This part joins a robot's cast forearm to the reducer that rolls it. The reducer's output is a 144 mm disc with eight M8 threads on a 78 mm circle. A cable guide's collar, 56 mm across and 3 mm thick, has to be trapped against that disc, and cables need a 44 mm way through. The forearm has a 108 mm register 4 mm deep, four M10 screws on a 122 mm square and an 8 mm dowel 65 mm off the axis. Its rear bore is 98 mm. To set the roll joint's zero, a gauge drops into a 6 mm hole in the part's edge, 7 mm ahead of the disc's face and a quarter turn from the dowel. A fixed motor housing comes to within 18 mm behind the disc's face, from 93 mm radius outward. The joint sees up to 990 N m in bending and 90 N m in roll; 400 are needed a year.

Two different screw patterns have to meet in a short length, square to each other's registers. A plate does it: 6061-T6, milled from both sides, strong enough for threads, and light, since the arm has to lift it.

The body is 152 mm square and 17 mm thick, so the corner M10 threads run 17 mm deep. A 3 mm recess takes the reducer's disc. The rim round it reaches 3 mm behind the disc's face and stays 15 mm clear of the motor housing as it turns. A second recess traps the guide's collar.

On the forearm side a 108 mm spigot stands 2.5 mm high. The M8 heads bear on it inside the forearm's bore, so they need no counterbores. In bending the worst M8 carries 4 × 990 / (8 × 0.078) = 6.3 kN, far below its preload.

The dowel hole clocks the forearm, and a 6 mm hole in the edge takes a zeroing gauge.

CAD program (OpenSCAD, mm):

```openscad
// Roll flange. x is the roll axis, J4, and points to the forearm; the face of the reducer's disc lies at x = 250. J2 and J3 are the robot's shoulder and elbow joints.

$fn = 192;
eps = 0.01;

PLAY = 0.06;  // taken off the diameter of each spigot and journal
LEAD = 0.5;  // lead-in chamfer of seats and spigots
M8_CLEARANCE = 9;

J4_OUTPUT_D = 144;
J4_OUTPUT = 41;
J4_X = 209;
ROLL_FLANGE_X = J4_X + J4_OUTPUT;
TUBE_REAR = 264;
REAR_FLANGE = 152;
REAR_FLANGE_R = 18;
REAR_BOLTS = 122;

REAR_X = ROLL_FLANGE_X - 3;
TUBE_SEAT_D = 108;
SPIGOT = 2.5;
FRONT_X = TUBE_REAR + SPIGOT;
GUIDE_TUBE_D = 56;
GUIDE_TUBE_DEPTH = 3;
CABLE_BORE_D = 44;
ROLL_SCREW_CIRCLE = 78;
ROLL_SCREW_COUNT = 8;
TUBE_SCREW_D = 10;
TUBE_DOWEL_D = 8;
TUBE_DOWEL_DEPTH = 11;
TUBE_DOWEL_Y = 65;
J4_ZERO_D = 6;
J4_ZERO_DEPTH = 8;
J4_ZERO_X = 257;


module rectangle(width, height, radius) {
    offset(r = radius)
        square([width - 2 * radius, height - 2 * radius], center = true);
}

// A round hole down from z = 0, with a lead-in chamfer at its mouth.
module hole(d, depth) {
    r = d / 2;
    rotate_extrude()
        polygon([[0, -depth], [r, -depth], [r, -LEAD], [r + LEAD, 0], [r + LEAD, 0.5], [0, 0.5]]);
}

// A plain round hole along x.
module drill(d, start, end) {
    translate([start, 0, 0])
        rotate([0, 90, 0])
            cylinder(d = d, h = end - start);
}

module spigot(d, height) {
    r = (d - PLAY) / 2;
    rotate_extrude()
        polygon([[0, -eps], [r, -eps], [r, height - LEAD], [r - LEAD, height], [0, height]]);
}

module body() {
    translate([REAR_X, 0, 0])
        rotate([90, 0, 90])
            linear_extrude(TUBE_REAR - REAR_X)
                rectangle(REAR_FLANGE, REAR_FLANGE, REAR_FLANGE_R);
    translate([TUBE_REAR, 0, 0])
        rotate([0, 90, 0])
            spigot(TUBE_SEAT_D, SPIGOT);
}

difference() {
    body();

    // J4 output seat
    translate([REAR_X, 0, 0])
        rotate([0, -90, 0])
            hole(J4_OUTPUT_D, ROLL_FLANGE_X - REAR_X);

    // guide tube seat
    translate([ROLL_FLANGE_X, 0, 0])
        rotate([0, -90, 0])
            hole(GUIDE_TUBE_D, GUIDE_TUBE_DEPTH);

    // cable bore
    drill(CABLE_BORE_D, ROLL_FLANGE_X, FRONT_X + eps);

    // Roll flange screws
    for (k = [0 : ROLL_SCREW_COUNT - 1])
        rotate([k * 360 / ROLL_SCREW_COUNT, 0, 0])
            translate([0, ROLL_SCREW_CIRCLE / 2, 0])
                drill(M8_CLEARANCE, ROLL_FLANGE_X - eps, FRONT_X + eps);

    // Tube dowel
    translate([TUBE_REAR, TUBE_DOWEL_Y, 0])
        rotate([0, 90, 0])
            hole(TUBE_DOWEL_D, TUBE_DOWEL_DEPTH);

    // J4 zero
    translate([J4_ZERO_X, 0, REAR_FLANGE / 2])
        hole(J4_ZERO_D, J4_ZERO_DEPTH);

    // Tube screws, tapped through
    for (v = [-1, 1], w = [-1, 1])
        translate([0, v * REAR_BOLTS / 2, w * REAR_BOLTS / 2])
            drill(TUBE_SCREW_D, REAR_X - eps, TUBE_REAR + 1);
}
```
